Two of these hold the table axis of a dispensing robot above its steel bed, 600 a year in all, and they set the height and line of that axis. From the centre of the foot (x across the machine, z up), the bed has M8 threads 14 mm deep at x ±40 and a 4 mm dowel standing 4 mm proud at x 26.5; the axis's flat underside, 124 mm wide, must lie at z 68, fixed by M5 screws that reach 8.5 mm down at x ±55 and located by another 4 mm dowel at x 26.5, which this part holds. Together they carry about 150 N with the work on the table, plus some 40 N fore and aft as it accelerates.

Only the height and the places of the two dowels need care, so the part is a plain block. It is sawn from 70 x 30 mm bright flat steel bar and faced to 68 mm; the front and back stay as drawn. Steel also keeps its M5 threads through repeated service.

It is 124 mm wide, like the axis above, and 30 mm thick, which gives it a firm foot against the fore and aft force.

The M8 screws go down through the full height. Their heads sit in 15 mm counterbores 9 mm deep, 1 mm below the top, because the axis covers them. An M8 x 70 screw then reaches 11 mm into the bed.

The upper dowel is pressed into a hole reamed 0.02 mm under size and 7 mm deep. The lower hole is a 4 mm fit, 5 mm deep, over the bed's dowel. Both are at x 26.5, so one line carries through from bed to axis.

The model, in OpenSCAD:

```openscad
// Pedestal. Bolted to the bed; the Y housing is screwed to its top. A dowel locates each of the two.

$fn = 96;
eps = 0.01;

THREAD_PITCH = [[3, 0.5], [4, 0.7], [5, 0.8], [6, 1.0], [8, 1.25]];  // ISO metric coarse
CLEARANCE = [[3, 3.4], [4, 4.5], [5, 5.5], [6, 6.6], [8, 9]];  // ISO 273 medium
M8_SINK = 15;
// ISO 2338 m6; the hole that keeps a pin is reamed under size
DOWEL_D = 4;
DOWEL_L = 10;
DOWEL_PROUD = 4;
PRESS = 0.02;
DOWEL_SEAT = DOWEL_D - PRESS;
DOWEL_DEEP = DOWEL_L - DOWEL_PROUD + 1;
LEAD_IN = 0.4;
PEDESTAL = [124, 30, 68];
PEDESTAL_BOLT_X = 40;
PEDESTAL_SINK = 9;
RAIL_Y = 26.5;
Y_MOUNT_Y = 55;
BOTH = [-1, 1];

// The holes go down from z = 0.
module drilled(d, depth) {
    translate([0, 0, -depth])
        cylinder(d = d, h = depth + eps);
}

// A blind thread for a screw that goes in by the engaged length, and its deeper core hole.
module tapped(size, engaged) {
    pitch = lookup(size, THREAD_PITCH);
    drilled(size, engaged + 1.5 * pitch);
    drilled(size - pitch, engaged + 3.5 * pitch);
}

// A fitting bore with its lead-in.
module bored(d, depth) {
    drilled(d, depth);
    translate([0, 0, -LEAD_IN])
        cylinder(r1 = d / 2, r2 = d / 2 + LEAD_IN + eps, h = LEAD_IN + eps);
}

module counterbored(size, sink_d, sink, depth) {
    drilled(lookup(size, CLEARANCE), depth);
    drilled(sink_d, sink);
}

high = PEDESTAL[2];

module pedestal() {
    difference() {
        translate([-PEDESTAL[0] / 2, -PEDESTAL[1] / 2, 0])
            cube(PEDESTAL);
        for (s = BOTH) {
            translate([s * PEDESTAL_BOLT_X, 0, high])
                counterbored(8, M8_SINK, PEDESTAL_SINK, high + eps);
            translate([s * Y_MOUNT_Y, 0, high])
                tapped(5, 9);
        }
        translate([RAIL_Y, 0, high])
            bored(DOWEL_SEAT, DOWEL_DEEP);
        translate([RAIL_Y, 0, 0])
            rotate([180, 0, 0])
                bored(DOWEL_D, DOWEL_PROUD + 1);
    }
}

pedestal();
```
